A foam-cored tailplane is screwed up against a saddle on the tail boom. Foam can't take screws, so this part sits in the core at mid-span. Distances in mm run aft from the leading edge.

- Two M4 screws on the centre line, at 45 and 135, enter from below. Their heads are 7.6 across and 2.2 high and must lie inside the tailplane; their threads start 10 above the mid-plane.
- A carbon tube spar, 10 across, runs through at 70, on the mid-plane.
- The skins' inner faces are 18.1 apart at 45, 19.5 at 70 and 16.5 at 135, in a smooth symmetrical curve. Both are bonded on.
- Tail load 170 N, up or down, centred at 62.
- Mass this far aft upsets the balance.
- Rain, vibration. Two a year.

The part has curved faces, a cross bore and recessed seats, and only two are needed a year. Sintered PA12 gives all of that without a tool, and it is light.

The block is 28 mm wide and runs from 35 to 145 mm aft, so 10 mm of nylon lies beyond each screw's axis. Its top and bottom follow the skins with 0.1 mm left for glue. The spar's bore is 10.2 mm and keeps about 4.5 mm of nylon above and below.

The screw heads bear 4.5 mm below the mid-plane, in 9 mm recesses. That buries them and leaves about 13 mm of nylon to clamp. The front screw takes 170 × 73/90 = 138 N, which is 4.7 MPa under its head before tightening load. Tightening adds more, so the screws are set with thread locker at no more than 0.3 N m, which clamps with about 0.3/(0.2 × 0.004) = 375 N. Both together are 513 N, or 17 MPa. PA12 yields at about 45 MPa, so metal isn't needed. At 1 N m the clamping alone would be 42 MPa, and the seats would creep.

Between the spar and the rear screw nothing has to be held, so a window of 18 × 41 mm saves mass.

The model, in FreeCAD:

```python
"""Tailplane hub. The hard point in the tailplane's core; the spar runs through it."""

import math
import FreeCAD as App
import Part
from FreeCAD import Vector

UPPER, LOWER = 1, -1
GLUE = 0.1  # bond line
CORE_END_U = 0.96
SKIN, TRAILING_EDGE = 0.4, 1
TAIL_THICK = 0.08
TAIL_SPAR_D = 10
TAILPLANE_HALF = 470
TAILPLANE_STATIONS = [(-TAILPLANE_HALF, 35, 205), (0, 0, 250), (TAILPLANE_HALF, 35, 205)]
TAILPLANE_SPAR_Y = 70
TAIL_BOLT_Y = (45, 135)
HUB_W = 28
X = Vector(1, 0, 0)
Z = Vector(0, 0, 1)


def between(a, b, share):
    return a + (b - a) * share


def oblong(x0, x1, y0, y1, radius):
    """A block with rounded upright edges, 20 to each side of XY."""
    block = Part.makeBox(x1 - x0, y1 - y0, 40, Vector(x0, y0, -20))
    return block.makeFillet(radius, [e for e in block.Edges if e.BoundBox.ZLength > 39])


def rod(start, direction, d, length):
    return Part.makeCylinder(d / 2, length, Vector(*start), direction)


def curve(points):
    spline = Part.BSplineCurve()
    spline.interpolate(Points=points, Parameters=[float(k) for k in range(len(points))])
    return spline.toShape()


def station(x):
    """Leading edge and chord of the tailplane at x."""
    a, b = TAILPLANE_STATIONS[:2] if x <= 0 else TAILPLANE_STATIONS[1:]
    return [between(p, q, (x - a[0]) / (b[0] - a[0])) for p, q in zip(a[1:], b[1:])]


def point(x, u, side, inset=0):
    """On the upper or lower face, or on the mean line (side 0), or inset from the face."""
    edge, chord = station(x)
    thick = TAIL_THICK * chord

    def at(w):
        v = w * w
        half = 5 * thick * (0.2969 * w - 0.126 * v - 0.3516 * v ** 2 + 0.2843 * v ** 3 - 0.1036 * v ** 4) + v * TRAILING_EDGE / 2
        return Vector(x, edge + v * chord, side * half)

    w = math.sqrt(u)
    tangent = (at(w + 1e-4) - at(w - 1e-4)).normalize()
    return at(w) - X.cross(tangent) * (side * inset)


def section(x, inset=0, end=1):
    top, bottom = ([point(x, end * (k / 16) ** 2, side, inset) for k in range(17)] for side in (UPPER, LOWER))
    return Part.Wire([curve(top), Part.makeLine(top[-1], bottom[-1]), curve(bottom)])


TAIL_SCREW_Z = -4.5

core = Part.makeLoft([section(x, SKIN + GLUE, CORE_END_U) for x in (-HUB_W, 0, HUB_W)], True, True)
hub = oblong(-HUB_W / 2, HUB_W / 2, TAIL_BOLT_Y[0] - 10, TAIL_BOLT_Y[1] + 10, 4).common(core)
hub = hub.cut(rod((-HUB_W, TAILPLANE_SPAR_Y, 0), X, TAIL_SPAR_D + 0.2, 2 * HUB_W))
hub = hub.cut(oblong(-9, 9, TAILPLANE_SPAR_Y + 12, TAIL_BOLT_Y[1] - 12, 4))
for y in TAIL_BOLT_Y:
    hub = hub.cut(rod((0, y, -20), Z, 4.5, 40))
    hub = hub.cut(rod((0, y, TAIL_SCREW_Z), -Z, 9, 10))

result = hub
Part.show(result)
```
